When a robot's base axis overruns, a steel ring turns and pushes against a fixed aluminium block. One cushion at each end of the block softens this. Sizes are radii and angles about the base axis.

- The cushion lies between the block's radial end and the ring's radial end, 12° apart at rest.
- Beside it, on the inside, a horn of the block reaches out to radius 86.7 mm. The casting's rim outside has a radius of 98 mm.
- From the floor to the top of the horn it is 12.7 mm.
- After 3° of squeeze the ring meets the horn, and the cushion must still have room then.
- The drive's full torque of 98 N m should be caught before that.
- The ring is greased.
- The cushion must not wander when the ring moves away.
- Needed: 3,000 a year.

The torque of 98 N m presses with 98 / 0.0922 = 1.06 kN at the pad's middle radius. Polyurethane of 95 Shore A stands that pressure and the grease. The pad is a plain slice of a ring, cut from 9.53 mm sheet, so it needs no mould. It fills the 12° between block and ring, and is bonded to the block's end.

Polyurethane hardly changes its volume, so a squeezed pad must be able to bulge. The section is 10.4 by 9.53 mm, or 99 mm². After 3° of the 12° it has lost a quarter of its length and swells to about 132 mm². The channel is 11.3 by 12.7 mm, or 143 mm², so it still fits. A pad that filled the channel from the start would act as a solid block.

At full drive torque the pressure is 10.7 MPa. I expect about 2° of travel from that, to be tested.

The part in build123d (millimetres):

```python
"""J1 stop pad."""

from math import cos, radians, sin
from build123d import *

def polar(r, angle):
    return r * cos(radians(angle)), r * sin(radians(angle))


DECK_D = 196
PAD_WIDTH = 17
J1_PAD_R = (DECK_D - PAD_WIDTH) / 2 - 0.3
J1_PAD_SPAN = 12
HORN_WIDTH, J1_PAD_T, J1_PAD_PLAY = 6, 9.53, 0.6  # the pad has room to bulge


def arc_band(r, span, width=PAD_WIDTH):
    """A stretch of a ring, with radial ends."""
    outer, inner = ([polar(r + side * width / 2, a) for a in (-span / 2, 0, span / 2)] for side in (1, -1))
    with BuildSketch() as band:
        with BuildLine():
            ThreePointArc(*outer)
            Line(outer[2], inner[2])
            ThreePointArc(*inner[::-1])
            Line(inner[0], outer[0])
        make_face()
    return band.sketch


with BuildPart() as pad:
    extrude(arc_band(J1_PAD_R + HORN_WIDTH / 2, J1_PAD_SPAN, PAD_WIDTH - HORN_WIDTH - J1_PAD_PLAY), amount=J1_PAD_T, dir=(0, 0, 1))

result = pad.part
```
